A gripper's two proximity switches sit on a steel blade, and this foot fixes the blade to the side of the gripper's head. The head offers a flat side 44.5 mm long and 34 mm high, with two M3 threads one above the other, 20 mm apart; the midpoint between them is the datum, 25 mm behind the head's front edge. The blade is 3 mm thick and stands upright on the foot, its top leaning back by 19 degrees. It lies 9 to 12 mm ahead of the datum at 14 mm up, and 14 to 17 mm ahead at 1 mm up. Loads are the switches' weight, shaking at 3 g, and the odd knock. The yearly need is 500, for oily press shops.

The loads are slight, so weldability and a flat seat matter most. I cut the foot by laser from 3 mm S355, the blade's own thickness, so that both heat evenly when they are welded.

It is 26 mm long and 29 mm high. The front edge lies 17 mm ahead of the screws, just far enough to back the blade down to the datum's height, and the height gives it about 14 mm of weld along its front. Behind the screws, 9 mm of plate remain.

The screws sit well behind the blade, at least 5 mm from head to blade, so that a key reaches them after welding. They are countersunk: a 6.72 mm sink goes 1.7 mm into the 3 mm plate and leaves the outside flush. The corners are just broken with a 0.5 mm radius, and the welded bracket is blackened against the damp.

CAD program (build123d, mm):

```python
"""Bracket foot. x runs back from the head's front edge, so the datum lies at x = 25; y points up, and z out from the head's side."""

from build123d import *

LEAD_IN = 0.5
PLATE_T = 3
FOOT_X, FOOT_L, FOOT_H = 8, 26, 29
FOOT_SCREW_X = 25
FOOT_SCREW_PITCH = 20
FOOT_HOLE, FOOT_SINK_D = 3.4, 6.72  # ISO 10642 M3
FOOT_SCREWS = [(FOOT_SCREW_X, s * FOOT_SCREW_PITCH / 2) for s in (1, -1)]

with BuildPart() as foot:
    with BuildSketch():
        with Locations((FOOT_X + FOOT_L / 2, 0)):
            RectangleRounded(FOOT_L, FOOT_H, LEAD_IN)
    extrude(amount=PLATE_T)
    with Locations(*[(*at, PLATE_T) for at in FOOT_SCREWS]):
        CounterSinkHole(FOOT_HOLE / 2, FOOT_SINK_D / 2, counter_sink_angle=90)

result = foot.part
```
